At the front of an air cylinder, a plate spreads the pull of four clamping rods and holds down the rod's bearing bush. The bush must unscrew without the rods being touched.

Datum: the centre of the front cover's flat outer face, 165.1 mm square.
- The bush has a 2 1/2-16 UN male thread on the axis, from 1 to 16 mm above the datum. It bottoms in the cover, which centres it, and pulls the plate outward with 6.3 kN.
- Rods, 12.7 mm across, stand on a 124.0 mm square.
- Their nuts seat 19.05 mm above the datum, on a face 18.55 mm across, with 21.3 kN each, up to 34 kN at 60 °C, and no washers.
- Outline within 168 mm square.
- Indoors with oil mist, 5 to 60 °C; low weight wanted.
- Yearly need: 300.

Bearing pressure under the nuts decides most here. The rod holes are 13 mm, only 0.3 over the rods, and are chamfered on the underside alone. Each nut then keeps 138 mm² and presses with 155 MPa, or 247 MPa at 60 °C. 6061-T6 yields at about 275 MPa, so the light material can do without washers, but the margin is thin when warm and the seats are to be inspected after a test.

The plate is 165.1 mm square to match the cover, and 19.05 mm thick as the nuts' height asks. The bush's 6.3 kN bends it between the rods: about 132 N m on a section of 6,145 mm³, or 21 MPa.

The central thread runs right through, so the bush passes in from the front and the tool has a free exit. The small play at the rods lets the bush centre the plate before the nuts are tightened.

It is milled from plate, and the large thread is cut on the lathe. Black anodising protects it from the mist.

CAD program (CadQuery, mm):

```python
"""Retainer. z = 0 is the outer face, where the nuts seat; the brief's datum, the cover's face, is at z = -19.05."""

import cadquery as cq

INCH = 25.4
EDGE = 0.4
CORNER_R = 0.8
SQUARE = 6.5 * INCH
TIE_SQUARE = 4.88 * INCH
NUT_SEAT_HOLE = 13
RETAINER_T = 0.75 * INCH
GLAND_THREAD_D = 2.5 * INCH
TIE_SPOTS = [(x * TIE_SQUARE / 2, y * TIE_SQUARE / 2) for x in (-1, 1) for y in (-1, 1)]


def plate(length, thickness):
    """A plate of the stack with broken edges, its top at z = 0."""
    return (
        cq.Workplane("XY")
        .rect(length, SQUARE)
        .extrude(-thickness)
        .edges("|Z")
        .fillet(CORNER_R)
        .faces("|Z")
        .edges()
        .chamfer(EDGE)
    )


retainer = (
    plate(SQUARE, RETAINER_T)
    .faces("<Z")
    .workplane(origin=(0, 0, 0))
    .pushPoints(TIE_SPOTS)
    .cskHole(NUT_SEAT_HOLE, NUT_SEAT_HOLE + 2 * EDGE, 90)
    .faces(">Z")
    .workplane(origin=(0, 0, 0))
    .cskHole(GLAND_THREAD_D, GLAND_THREAD_D + 2 * EDGE, 90)
)

result = retainer
```
